A stamp's hollow knob is open at the top, so that its fixing screw can be reached. This part closes the knob and completes its shape under the palm.

Datum: the top of the knob's floor, on the screw's axis; rear at positive y.

- Knob's edge: a plane through z = 24.4 at y = 0, falling 16 degrees to the rear. The knob is there about 32 mm wide in the middle and 28 mm at its flat rear face, y = 11.3.
- At the front the knob's own wall stands up to about z = 35.7; its rear face is at y = -10.1.
- Inside, near the edge: side walls at x = ±13.2, rear wall at y = 9.
- Floor: 2.2 mm thick, with two openings, x = ±3.9 to ±6 and y = ±2.7. Below it there is room to x = ±7 and z = -8.
- Screw head: 6 mm across with its washer, top at z = 2.6.
- Up to 100 N from the palm.
- Removable for service, without damage.
- Height limit: z = 58.
- 60,000 a year.

The palm's 100 N should go straight into the knob and not into the fastening. So the cap is a shell about 1.8 mm thick that sits on the knob's sloping edge. The two flanks alone give some 70 mm² of seat, under 2 MPa. It is moulded in ABS, in red, and carries the knob's swollen shape on to a top about 38 mm above the floor.

Two prongs reach down past the screw head, through the floor's openings, and hook about 0.45 mm under it. They are free over 13 mm and up to 2.1 mm thick, so snapping in strains them by only 1.5 x 2.1 x 0.45/13² = 0.8 %. Above that, a web ties them together and stiffens them. The hooks' upper faces slope, so that the cap can be prised off.

Long prongs are poor at locating a shell. Four ribs do that: one at each side and two at the rear. They reach about 3 mm into the knob, with 0.2 mm of play, and keep the seam even all round.

CAD program (CadQuery, mm):

```python
"""Cap. z = 0 is the paper under the stamp at rest; the brief's datum, the top of the knob's floor, is at z = FLOOR_Z."""

from math import radians, tan
import cadquery as cq

DRAFT, PLAY = 0.6, 0.2
SIDES = (1, -1)
SHIELD = [(0, 141.5), (6.4, 150), (10.4, 158.5), (13.9, 171), (13.4, 179), (10, 184), (0, 185.8)]
KNOB_HALF, BULGE, DOME, SHIELD_T, SEAM_Z, SEAM_TILT = 11.3, 2.2, 3.4, 1.2, 175.5, 16
FLOOR_Z = 151.1
FLOOR_T = 2.2
PRONG_X = 6
PRONG_W = 5
WEB_Z = 162


def prism(points, plane, depth):
    """A polygon laid on a plane and extruded both ways."""
    return cq.Workplane(plane).polyline(points).close().extrude(depth, both=True)


def grown(height):
    return height * tan(radians(DRAFT))


def drafted(width, depth, height, origin):
    """An upright bar that widens towards its top, with sharp corners."""
    wider = 2 * grown(height)
    return (
        cq.Workplane("XY", origin=origin)
        .rect(width, depth)
        .workplane(offset=height)
        .rect(width + wider, depth + wider)
        .loft()
    )


def knob(inset=0):
    """A shield, swollen between its two flat faces."""
    (_, tip), (wide, waist), (_, top) = SHIELD[0], SHIELD[3], SHIELD[-1]
    sections = []
    for y, swollen in ((-1, 0), (-0.7, 0.65), (0, 1), (0.7, 0.65), (1, 0)):
        right = [
            (x * (1 + (BULGE * swollen - inset) / wide), z + (DOME * swollen - inset) * max(z - waist, 0) / (top - waist))
            for x, z in SHIELD
        ]
        points = [(0.4, tip), *right[1:], *((-x, z) for x, z in right[-2:0:-1]), (-0.4, tip)]
        sections.append(cq.Workplane("XZ", origin=(0, -y * KNOB_HALF, 0)).spline(points).close().val())
    return cq.Workplane(obj=cq.Solid.makeLoft(sections))


def cap_zone(gap=0):
    """What lies above the sloping seam and behind the shield."""
    rise = tan(radians(SEAM_TILT))
    y = SHIELD_T - KNOB_HALF + gap
    return prism([(y + 0.2, SEAM_Z - rise * (y + 0.2)), (30, SEAM_Z - rise * 30), (30, 200), (y - 0.2, 200)], "YZ", 30)


def cap_room():
    return knob(1.8).intersect(prism([(-12, 160), (KNOB_HALF - 1.6, 160), (KNOB_HALF - 2, 195), (-12, 195)], "YZ", 20))


ledge = FLOOR_Z - FLOOR_T
cap = (
    knob()
    .cut(cap_room())
    .intersect(cap_zone(0.1))
    .cut(prism([(KNOB_HALF + 0.02, 170), (15, 170), (15, 190), (KNOB_HALF - grown(20), 190)], "YZ", 20))
)

# two prongs that hook under the knob's floor and can be prised out, and four ribs that locate the cap
prong = drafted(1.8, PRONG_W - PLAY, 187.6 - ledge + 2.5, (PRONG_X - 0.45, 0, ledge - 2.5))
neck = [(PRONG_X - 0.3, ledge - 3), (9, ledge - 3), (9, FLOOR_Z + 0.5), (PRONG_X - 0.05, FLOOR_Z + 0.5), (PRONG_X - 0.05, ledge - 0.05),
        (PRONG_X + 0.45, ledge - 0.35), (PRONG_X + 0.45, ledge - 0.7)]
prong = prong.cut(prism(neck, "XZ", 5))
lug = prism([(11.8, 172), (13, 172), (13.1, 177), (14.6, 177), (14.6, 182), (11.6, 185)], "XZ", 2)
fittings = prong.union(prong.mirror("YZ")).union(lug).union(lug.mirror("YZ"))
for y0, y1, z0, z1 in ((6.5, 8.85, 170, 186.7), (8, 10.1, 173.3, 185.8)):
    for s in SIDES:
        fittings = fittings.union(drafted(1.2, y1 - y0, z1 - z0, (s * 3.5, (y0 + y1) / 2, z0)))
# a web stiffens the prongs
fittings = fittings.union(drafted(2 * PRONG_X - 1, 0.9, 187.6 - WEB_Z, (0, 0, WEB_Z)))

result = cap.union(fittings)
```
